The drive bay at the back of a driverless truck needs a light cover that fitters can lift off and that lets a Wi-Fi radio inside be heard; 100 a year, indoors. With x forward from the load axle and z from the floor, it closes the space between a cabinet edge at x = −1,000, 860 mm wide and, with the 6 mm plate across its top, up to z = 930 (947 at its console), and a rounded steel skirt whose top is at z = 275 and whose rear reaches x = −1,275; strips inside it, with faces 424 mm from the centreline, have M6 threads at x = −1,018, z = 470 and 840, and their screws come with 8 mm bushes and with rubber pads that fill the 3.4 mm between strip and cover. Inside, the drive's mounting plate, at z = 382 to 407, reaches back to x = −1,257 over its middle 200 mm and to x = −1,235 at 278 mm to each side, where the webs under it end too; a steering stop swings back to x = −1,230 at z = 430, a 116 mm pump motor stands at x = −1,065, 343 mm to one side, up to z = 700, and cables arch to z = 875 at x = −1,085; a sensor stand begins at x = −1,302.

Radio rules out a metal cover, and 100 a year would not repay an injection mould of this size. ABS sheet, vacuum formed over one male tool, suits both.

The process shapes the part. Its mouth faces the cabinet, and the sides close by 3° towards the rear so that it leaves the tool. Vertical corners have radii of about 70 mm and the top edge 30 mm, so the sheet does not thin too far. The wall is 4 mm.

The rear follows the skirt at the bottom and leans forward higher up, where the bay is empty; at the steering stop nearly 40 mm stay free. The tightest place is lower down, at the outer corners of the drive's mounting plate, with about 7 mm, so the foot of the rear cannot move further in. The top slopes 13° to the rear, with a raised panel 280 mm wide in the middle. At the cabinet it meets the underside of the top plate, at z = 924, but its 30 mm rounding leaves a three-cornered opening, about 20 mm wide and 10 mm high, in each upper corner of the square cabinet. A block of foam rubber, 25 mm wide and 12 mm high, must be glued into each of these corners, flush with the cabinet's edge.

ABS moves about 1 mm over the 370 mm between screws for 30 °C. The four holes are therefore 10 mm round the 8 mm bushes, and the seams to steel are 1.5 mm.

The part in build123d (millimetres):

```python
"""Rear cover."""

import math
from functools import cache
from build123d import *

SIDES = (-1, 1)  # near, far
CABINET_X = -1000
SKIRT_Z1 = 275
COVER_Y, COVER_WALL, COVER_DRAFT, COVER_SLOPE, COVER_EDGE, COVER_TOP = 432, 4, 3, 13, 30, 924
COVER_ROWS = [(255, -1275, -1215, 72), (430, -1273, -1210, 74), (600, -1254, -1186, 78), (770, -1214, -1138, 76), (945, -1152, -1066, 60)]  # z, crown x, corner x, corner radius
HUMP_W, HUMP_L, HUMP_Z, HUMP_H, HUMP_R, HUMP_ROOT = 280, 160, 936, 100, 10, 3
COVER_SEAM, COVER_SCREW_X, COVER_SCREW_Z = 1.5, -1018, (470, 840)


def rod(d, start, end, at=((0, 0),), plane=Plane.XY, mode=Mode.ADD):
    """Cylinders square to a plane, at points of that plane."""
    with Locations(*[plane * Pos(u, v, (start + end) / 2) for u, v in at]):
        Cylinder(d / 2, abs(end - start), mode=mode)


def bore(d, start, end, at=((0, 0),), plane=Plane.XY):
    rod(d, start, end, at, plane, Mode.SUBTRACT)


def span(u0, u1, v0, v1, r=0, mode=Mode.ADD):
    with Locations(((u0 + u1) / 2, (v0 + v1) / 2)):
        RectangleRounded(u1 - u0, v1 - v0, r, mode=mode) if r else Rectangle(u1 - u0, v1 - v0, mode=mode)


def hole(at, along, d, depth, blind=False, **more):
    """A drilled hole; with tap=M it is drawn at the thread's major diameter, with sink=D it is countersunk."""
    return dict(at=tuple(at), along=tuple(along), d=d, depth=depth, blind=blind, **more)


def drill(holes):
    for h in holes:
        mouth = Plane(h["at"], z_dir=h["along"])
        bore(h.get("ream", h["d"]), -2, h["depth"], plane=mouth)
        if "tap" in h:
            bore(h["tap"], -2, h["tap_depth"], plane=mouth)
        if h["blind"]:
            with Locations(mouth.offset(h["depth"])):
                Cone(h["d"] / 2, 0, 0.3 * h["d"], align=(Align.CENTER, Align.CENTER, Align.MIN), mode=Mode.SUBTRACT)
        if "sink" in h:
            with Locations(mouth):
                Cone(h["sink"] / 2, 0, h["sink"] / 2, align=(Align.CENTER, Align.CENTER, Align.MIN), mode=Mode.SUBTRACT)


def cover_side(x, inset=0):
    return COVER_Y - inset + (x - CABINET_X) * math.tan(math.radians(COVER_DRAFT))


@cache
def cover_body(inset, past):
    """The cover's skin as a solid, inset by its wall for the room inside; it runs past the cabinet's edge."""
    front, lean, draft = CABINET_X + past, math.radians(COVER_SLOPE), math.tan(math.radians(COVER_DRAFT))
    with BuildPart() as hump:
        for x in (front, CABINET_X - HUMP_L + inset):
            grow = (x - CABINET_X) * draft - inset
            with BuildSketch(Plane.YZ.offset(x)):
                span(-HUMP_W / 2 - grow, HUMP_W / 2 + grow, HUMP_Z - HUMP_H, HUMP_Z + grow)
        loft()
        fillet([e for e in hump.edges() if e.center().X < front - 1 and e.center().Z > HUMP_Z - HUMP_H + 1], HUMP_R - inset)
    with BuildPart() as body:
        for k, (z, crown, corner, r) in enumerate(COVER_ROWS):
            below, above = COVER_ROWS[max(k - 1, 0)], COVER_ROWS[min(k + 1, len(COVER_ROWS) - 1)]
            wall = inset * math.hypot(1, (above[1] - below[1]) / (above[0] - below[0]))
            with BuildSketch(Plane.XY.offset(z)) as section:
                with BuildLine():
                    ThreePointArc((corner, -cover_side(corner)), (crown, 0), (corner, cover_side(corner)))
                    Polyline((corner, cover_side(corner)), (front + 20, cover_side(front + 20)), (front + 20, -cover_side(front + 20)), (corner, -cover_side(corner)))
                make_face()
                fillet(section.vertices().group_by(Axis.X)[0], r)
                if inset:
                    offset(amount=-(inset + wall) / 2)
        loft()
        split(bisect_by=Plane.YZ.offset(front), keep=Keep.BOTTOM)
        split(bisect_by=Plane((CABINET_X, 0, COVER_TOP), z_dir=(-math.sin(lean), 0, math.cos(lean))).offset(-inset), keep=Keep.BOTTOM)
        top = body.faces().filter_by(GeomType.PLANE).sort_by(Axis.Z)[-1]
        fillet([e for e in top.edges() if e.center().X < front - 1], COVER_EDGE - inset)
        shell = body.part
        add(hump.part)
        fillet(new_edges(shell, hump.part, combined=body.part).filter_by(lambda e: e.center().X < front - 1), HUMP_ROOT + inset)
    return body.part


COVER_HOLES = [hole((COVER_SCREW_X, s * cover_side(COVER_SCREW_X), z), (0, -s, 0), 10, COVER_WALL + 1) for s in SIDES for z in COVER_SCREW_Z]

with BuildPart() as part:
    add(cover_body(0, 10))
    split(bisect_by=Plane.XY.offset(SKIRT_Z1 + COVER_SEAM))
    split(bisect_by=Plane.YZ.offset(CABINET_X - COVER_SEAM), keep=Keep.BOTTOM)
    add(cover_body(COVER_WALL, 20), mode=Mode.SUBTRACT)
    drill(COVER_HOLES)

result = part.part
```
